This panel closes the left side of a cleaning robot, over the bay with its battery switch. The datum is the opening's lower front corner; u runs back, v up.

- Opening: 394 mm high, 393 wide at the bottom and 436 at the top, with an upright front edge.
- The panel bears on a steel frame, 16 mm inside the surrounding skin, and should lie flush with that skin.
- The frame has M5 threads at u 27 and 363, v 62 and 342, and is open between u 50 and 340, v 42 and 212.
- Four separate bosses, 16 mm across and 13 long, are bonded behind the panel's screw holes. They stand on the frame and take the screws' clamping.
- The switch's knob is 50 mm across and stands 30 mm out from the frame at u 140, v 237. It must be turned with the panel on.
- One person takes the panel off and holds it while doing so.
- Splashes and trolley knocks. The bay may get wet: the switch is enclosed to IP65, and the fuses and drivers have a splash cover of their own. 300 a year.

A shallow cover of this size at 300 a year calls for thermoforming: one simple tool, and ABS that takes knocks. The wall is 3 mm.

The door is a pan 16 mm deep, which brings its face level with the skin. Its sides have 5° of draft to leave the tool, and its front edge a 7 mm radius. The outline keeps 3 to 5 mm from the opening, and the rim is trimmed 0.3 mm short of the frame so that it doesn't hold the door off its fixings.

Four 5.5 mm holes take the screws. A 54 mm hole leaves 2 mm round the knob, so power is cut without opening anything.

For the hand, a scoop about 210 mm wide and 10 deep is formed into the face. A 150 × 14 mm slot routed at its upper end lets the fingers hook in behind.

CAD program (build123d, mm):

```python
"""Left door. The knob of the isolator, the battery switch, stands through it.

The sizes' y and z are the robot's: y = u + 285, z = v + 318. They are drawn as x and y; heights run outward from the frame."""

import math
from functools import cache
from build123d import *

CUT = Mode.SUBTRACT
COVER_WALL = 3
PANEL_DEPTH, PANEL_DRAFT, PANEL_EDGE, RIM_GAP = 16, 5, 7, 0.3
DOOR = [(288, 323, 14), (675, 323, 14), (717, 709, 14), (288, 709, 14)]  # y, z, corner radius
DOOR_SCREWS = [(y, z) for y in (312, 648) for z in (380, 660)]
SCOOP_Y, SCOOP_Z, SCOOP_WIDTH, SCOOP_DEPTH, SCOOP_EDGE = 520, 452, 225, 10, 6
FINGER_SLOT = (150, 14, (SCOOP_Y - 5, SCOOP_Z - 16))  # length, width, middle
ISOLATOR_AT = (425, 555)
ISOLATOR_HOLE = 54


def cos(degrees):
    return math.cos(math.radians(degrees))


def tan(degrees):
    return math.tan(math.radians(degrees))


def outline(corners):
    """A face from corners (u, v) or (u, v, radius)."""
    face = Face(Wire.make_polygon([c[:2] for c in corners]))
    for c in corners:
        if len(c) > 2 and c[2]:
            face = face.fillet_2d(c[2], [min(face.vertices(), key=lambda v: math.hypot(v.X - c[0], v.Y - c[1]))])
    return face if face.normal_at().Z > 0 else -face


def slab(corners, start, end, plane=Plane.XY, mode=Mode.ADD):
    """Extrudes an outline from start to end above a plane."""
    face = outline(corners) if isinstance(corners, list) else corners
    extrude(plane.offset(start) * face, amount=end - start, dir=plane.z_dir, mode=mode)


def rounds(diameter, centres, start, end, plane=Plane.XY, mode=Mode.ADD):
    """Extrudes circles from start to end above a plane."""
    add([plane * Solid.make_cylinder(diameter / 2, end - start, Plane((u, v, start))) for u, v in centres], mode=mode)


def holes(diameter, centres, start=-2000, end=2000, plane=Plane.XY):
    rounds(diameter, centres, start, end, plane, CUT)


def slot(length, width, centre=(0, 0)):
    with BuildSketch() as sketch, Locations(centre):
        SlotOverall(length, width)
    return sketch.sketch


def pan(corners, depth, wall, edge=PANEL_EDGE, skirt=0):
    """A drafted pan's solid on z = 0, a wall inside its skin; skirt carries it on below."""
    with BuildPart() as body:
        with BuildSketch(Plane.XY.offset(-skirt)):
            add(outline(corners))
            if wall or skirt:
                offset(amount=skirt * tan(PANEL_DRAFT) - wall / cos(PANEL_DRAFT))
        extrude(amount=depth + skirt - wall, taper=PANEL_DRAFT)
        fillet(body.faces().sort_by(Axis.Z)[-1].edges(), edge - wall)
    return body.part


def door_body(wall, skirt=0):
    with BuildPart() as scoop:
        with Locations(Pos(SCOOP_Y, SCOOP_Z, PANEL_DEPTH - SCOOP_DEPTH - 3) * Rot(-6, 0, 0) * Pos(0, -100, 50)):
            Box(SCOOP_WIDTH + 2 * wall, 200 + 2 * wall, 100 + 2 * wall)
        fillet(scoop.edges(), 32 + wall)
    with BuildPart() as body:
        add(pan(DOOR, PANEL_DEPTH, wall, skirt=skirt))
        add(scoop.part, mode=CUT)
        fillet(body.edges(Select.NEW), SCOOP_EDGE - wall)
    return body.part


@cache
def door_panel():
    with BuildPart() as door:
        add(door_body(0))
        add(door_body(COVER_WALL, 1), mode=CUT)
        split(bisect_by=Plane.XY.offset(RIM_GAP))
        holes(5.5, DOOR_SCREWS)
        slab(slot(*FINGER_SLOT), 0, 2 * PANEL_DEPTH, mode=CUT)
    return door.part


with BuildPart() as door:
    add(door_panel())
    holes(ISOLATOR_HOLE, [ISOLATOR_AT])

result = door.part
```
